Two limit switches have to travel ahead of the robot's product slide, in the gap between slide and arm. Design what carries them.

Measure along the travel from the slide's leading edge, and upward from midway between the rails. The slide's back is 30 mm from the arm's face. Guide blocks leave ±25 mm of height. The slide has holes for two M6 × 20 screws, 13 and 33 mm behind its edge, at mid height; 12 mm of each stands out of its back.

The switches are flat, 10 mm wide, 9 mm high at the head and 4 mm under the screws, and fixed by two M3 × 10, 16 mm apart. Their middles belong 100 mm ahead of the edge, at heights of ±8 mm; the heads are 18 mm further on. They look at steel flags 2.3 mm thick on the arm's face, and want about 2 mm of air. The leads must run back to the slide without touching the arm. The slide brakes hard many times an hour. 300 a year.

The job is to hold two small heads at the right distance from the arm, 118 mm out from the slide. Load is only the bar's own half kilogram, so stiffness and position count.

I mill it from 6061-T6 bar, 185 mm long and 48 mm high, which leaves 1 mm to the guide blocks above and below. It is 26.5 mm thick. That fills the gap but for 3.5 mm, and clears the flags by 1.2 mm.

A channel 32 mm wide and 10 mm deep faces the arm. The switches stand on its floor, 13.5 mm from the arm. Less 9 mm of switch and 2.3 mm of flag, that leaves 2.2 mm of air. The leads lie in the same channel, which is closed by 12 mm at the tip and open toward the slide. Loose there over some 130 mm, a lead could bow out and rub on the arm or be caught by a flag. So two cable ties, 2.5 x 150 mm, hold the leads down on the floor. They pass through two pairs of 3.5 mm holes, 15 and 70 mm ahead of the slide's edge and at heights of ±12 mm, and their heads sit on the bar's front, away from the arm. From the nearer tie the leads have 60 mm to the channel's open end; they are pulled straight before the tie is closed, and turn there toward the slide, away from the arm.

Under the channel 16.5 mm are left. The M6 screws use 12 mm of that, so their tips stay away from the leads. Anodising finishes it.

CAD program (CadQuery, mm):

```python
"""Switch bar. Carries both crosswise limit switches ahead of the slide, in a channel that faces the arm.

The slide's leading edge is at x = -65, and ahead is toward -x; y = 0 is the arm's face, with the slide's back at y = -30; z = 0 is midway between the rails.
"""

import cadquery as cq

SLIDE_BACK = -30
BETWEEN_BLOCKS = 24  # half the height of what passes between the guide blocks
BAR_X, BAR_BACK = (-205, -20), -3.5
BAR_SCREW_X, BAR_SCREW_D = (-52, -32), 6
BAR_SWITCH_X, BAR_SWITCH_Z, BAR_CHANNEL = -165, (-8, 8), (32, 10)  # z: outer and inner limit
TIE_X, TIE_Z, TIE_HOLE = (-135, -80), (-12, 12), 3.5  # for two cable ties that hold the leads on the channel's floor
SWITCH_SCREW_X = (BAR_SWITCH_X - 8, BAR_SWITCH_X + 8)
SWITCH_THREAD = (3, 7)  # diameter, depth
SWITCH_DRILL = (2.5, 8)  # the tap drill runs on past the thread

FLOOR = BAR_BACK - BAR_CHANNEL[1]


def grid(xs, zs):
    """Every point with these coordinates."""
    return [(x, z) for x in xs for z in zs]


# The channel is open at the end nearest the slide.
channel = (
    cq.Workplane("XY", origin=(BAR_X[0] + 12, FLOOR, 0))
    .box(BAR_X[1] - BAR_X[0], BAR_CHANNEL[1], BAR_CHANNEL[0], centered=(False, False, True))
    .edges("|Y and <X")
    .fillet(5)
)

result = (
    cq.Workplane("XY", origin=(BAR_X[0], SLIDE_BACK, 0))
    .box(BAR_X[1] - BAR_X[0], BAR_BACK - SLIDE_BACK, 2 * BETWEEN_BLOCKS, centered=(False, False, True))
    .cut(channel)
    # holes from the channel's floor, toward -y
    .copyWorkplane(cq.Workplane("XZ", origin=(0, FLOOR, 0)))
    .pushPoints(grid(BAR_SCREW_X, [0]))
    .circle(BAR_SCREW_D / 2)
    .cutThruAll()
    .pushPoints(grid(TIE_X, TIE_Z))
    .circle(TIE_HOLE / 2)
    .cutThruAll()
    .pushPoints(grid(SWITCH_SCREW_X, BAR_SWITCH_Z))
    .circle(SWITCH_THREAD[0] / 2)
    .cutBlind(SWITCH_THREAD[1])
    .pushPoints(grid(SWITCH_SCREW_X, BAR_SWITCH_Z))
    .circle(SWITCH_DRILL[0] / 2)
    .cutBlind(SWITCH_DRILL[1])
)
```
